Please design the middle of a small duct crawler's body, which joins its two side plates and keeps dust out. Datum: the body's centre, x across, y along, z up.

- The side plates' flanges are 40 mm high with R20 ends centred at y ±60.325. Their inner faces are 90 mm apart. Finish flush with them outside.
- Their spigots enter 11 mm and will be cut to suit your inside. A soft sponge cord stands 0.5 mm proud of each, at x ±37.2, and must slide in unhurt.
- M3 screws enter the spigots at x ±41.5, y ±41, from above and below.
- A 37 mm gearbox lies centred in each round end.
- The lid's gasket, 67.5 × 98 mm inside, lies on top. A 58 × 72 mm circuit board must pass through there.

The crawler weighs up to 2.5 kg and may ground on debris. We build 100 a year.

The outline is one constant section, so a single sheet rolled round both ends makes it without tooling. I use 1 mm 5052-H32, which rolls and welds well. Its inside radius of 19 leaves 0.5 mm round the gearboxes.

The hatch is 66 × 96 mm: larger than the board, and just inside the gasket. The sheet's ends meet in the middle of the hatch, so the seam is only two welds of 12 mm, dressed flush outside for the gasket and inside for the spigots and their cord.

Rolling scatters, so the screw holes are slots along the body: 3.4 × 4.4 mm in the floor and 3.4 × 5.4 mm on top, where the sheet's ends add their own error. Each mouth is opened by 0.5 mm at 30°, so the edge eases the sponge cord in and doesn't shave it. The spigots support the thin mouths once the sides are in.

The model, in CadQuery:

```python
"""Hull shell. One rolled sheet: floor, round nose and tail, and the rim of the hatch, in whose middle its ends are butt-welded and dressed flush."""

import cadquery as cq

CLEAR = {2: 2.4, 3: 3.4, 4: 4.5}  # clearance holes
CHAIN_PITCH, CHAIN_LINKS, TEETH = 6.35, 50, 12
WHEELBASE = (CHAIN_LINKS - TEETH) / 2 * CHAIN_PITCH
NOSE_R, HULL_W, SHELL_T = 20, 96, 1
FLANGE_T = 3
ROLL_PLAY = 0.5  # each way along the floor's slots, for the scatter of rolling, and twice that on top; the spigots must leave as much at nose and tail
SHELL_W = HULL_W - 2 * FLANGE_T
HATCH_W, HATCH_L, HATCH_R = 66, 96, 5
SHELL_LEAD_IN, SHELL_LEAD_ANGLE = 0.5, 30  # eases the cord in
RAIL_X = 41.5
RAIL_SCREW_Y = 41
RAIL_SCREWS = [(x, y) for x in (RAIL_X, -RAIL_X) for y in (-RAIL_SCREW_Y, RAIL_SCREW_Y)]

shell = (
    cq.Workplane("YZ")
    .slot2D(WHEELBASE + 2 * NOSE_R, 2 * NOSE_R)
    .slot2D(WHEELBASE + 2 * (NOSE_R - SHELL_T), 2 * (NOSE_R - SHELL_T))
    .extrude(SHELL_W / 2, both=True)
)

lead_d = 2 * (NOSE_R - SHELL_T + SHELL_LEAD_IN)
for s in (-1, 1):
    lead_in = (
        cq.Workplane(cq.Plane((s * SHELL_W / 2, 0, 0), (0, 1, 0), (-s, 0, 0)))
        .slot2D(WHEELBASE + lead_d, lead_d)
        .extrude(2 * SHELL_T, taper=SHELL_LEAD_ANGLE)
    )
    shell = shell.cut(lead_in)

hatch = cq.Workplane("XY").rect(HATCH_W, HATCH_L).extrude(NOSE_R).edges("|Z").fillet(HATCH_R)
shell = shell.cut(hatch)

for way, play in ((-1, ROLL_PLAY), (1, 2 * ROLL_PLAY)):  # the upper slots lie beyond the rolls
    slots = (
        cq.Workplane("XY")
        .pushPoints(RAIL_SCREWS)
        .slot2D(2 * play + CLEAR[3], CLEAR[3], 90)
        .extrude(way * NOSE_R)
    )
    shell = shell.cut(slots)

result = shell
```
